- Holds the column of a benchtop drill press upright on its base. Heights are from the base's machined top, radii from the column's axis.
- Column: steel tube, 72.95 mm outside, 3 mm wall. Its lower end stands 21 mm below the base's top and must not sink further.
- Base: flat pad 130.8 mm across, a hole of 86 mm that is open below, and four M8 threads on a 110 mm circle, at 45° to the spindle's direction.
- Rack: a 16 × 8 mm bar standing against the column, its end bevelled at 45° with the tip at a height of 39.9 mm. It travels right round the column and must not lean outward.
- The table's bracket, a sleeve of 97 mm, comes down to 44 mm and stops there.
- Drilling on the base pulls the column up with 1,000 N, 204.5 mm from its axis.
- Chips and some cutting fluid; 5,000 a year.

The pull of 1,000 N at 204.5 mm bends the column's foot with 205 N m, so the column needs a long, tight seat. The bore is 0.07 mm smaller than the tube and grips about 58 mm of it. The moment then adds 6 × 205,000 / (73 × 58²) = 5 MPa at the seat's ends.

Part of that length lies in an 82 mm spigot, which reaches 24 mm down into the base. Without it the neck would stand 24 mm higher, and the table would lose that much travel. A 3 mm lip at the bottom stops the column at its height.

The 130 mm foot leaves room for M8 washers beside the 89 mm neck. If it tips over its rear edge, each front bolt takes 1,000 × 269.5 / (2 × 103.9) = 1.3 kN.

A 45° cone in the top keeps the rack's bevelled end against the column at any angle.

It is sand cast in iron round a core. Neck and bore are turned in one chucking on the finished foot, which sets the column square.

The part in CadQuery (millimetres):

```python
"""Column flange."""

import cadquery as cq

COLUMN_D = 73
EDGE_BREAK = 0.4  # the chamfer on machined edges that a hand meets
PLAY = 0.05  # off the shaft, in a running fit
COLUMN_TIGHT = 0.07
CLEAR = {3: 3.4, 4: 4.5, 5: 5.5, 6: 6.6, 8: 9, 10: 11, 16: 17}
BASE_FACE = 44
FLANGE_D, FLANGE_T, FLANGE_H, FLANGE_NECK, FLANGE_PCD, FLANGE_BOLTS = 130, 10, 44, 89, 110, 4
COLUMN_WALL = 3
FLANGE_SPIGOT_D, FLANGE_SPIGOT_L, FLANGE_LIP = 82, 24, 3  # it reaches down into the base, and the column is pressed home on its lip
COLUMN_Z = BASE_FACE - FLANGE_SPIGOT_L + FLANGE_LIP
RACK_SEAT_D = 83  # the mouth of the 45 degree seat in which the rack's lower end goes round

r, neck, rim, seat = (COLUMN_D - PLAY - COLUMN_TIGHT) / 2, FLANGE_NECK / 2, FLANGE_D / 2, RACK_SEAT_D / 2
spigot, lip, end, floor = FLANGE_SPIGOT_D / 2, COLUMN_D / 2 - COLUMN_WALL, -FLANGE_SPIGOT_L, COLUMN_Z - BASE_FACE

flange = (
    cq.Workplane("XZ")
    .moveTo(lip, floor)
    .lineTo(lip, end + EDGE_BREAK)
    .lineTo(lip + EDGE_BREAK, end)
    .lineTo(spigot - 1, end)
    .lineTo(spigot, end + 1)
    .lineTo(spigot, -1)
    .tangentArcPoint((1, 1))
    .lineTo(rim - 0.5, 0)
    .lineTo(rim, 0.5)
    .lineTo(rim, FLANGE_T - 1.5)
    .tangentArcPoint((-1.5, 1.5))
    .lineTo(neck + 2, FLANGE_T)
    .tangentArcPoint((-2, 2))
    .lineTo(neck, FLANGE_H - 1)
    .tangentArcPoint((-1, 1))
    .lineTo(seat, FLANGE_H)
    .lineTo(r, FLANGE_H - seat + r)
    .lineTo(r, floor + 0.5)
    .tangentArcPoint((-0.5, -0.5))
    .close()
    .revolve(360, (0, 0, 0), (0, 1, 0))
)

bolt_holes = (
    cq.Workplane("XY")
    .polarArray(FLANGE_PCD / 2, 180 / FLANGE_BOLTS, 360, FLANGE_BOLTS)
    .circle(CLEAR[8] / 2)
    .extrude(FLANGE_T)
)

result = flange.cut(bolt_holes)
```
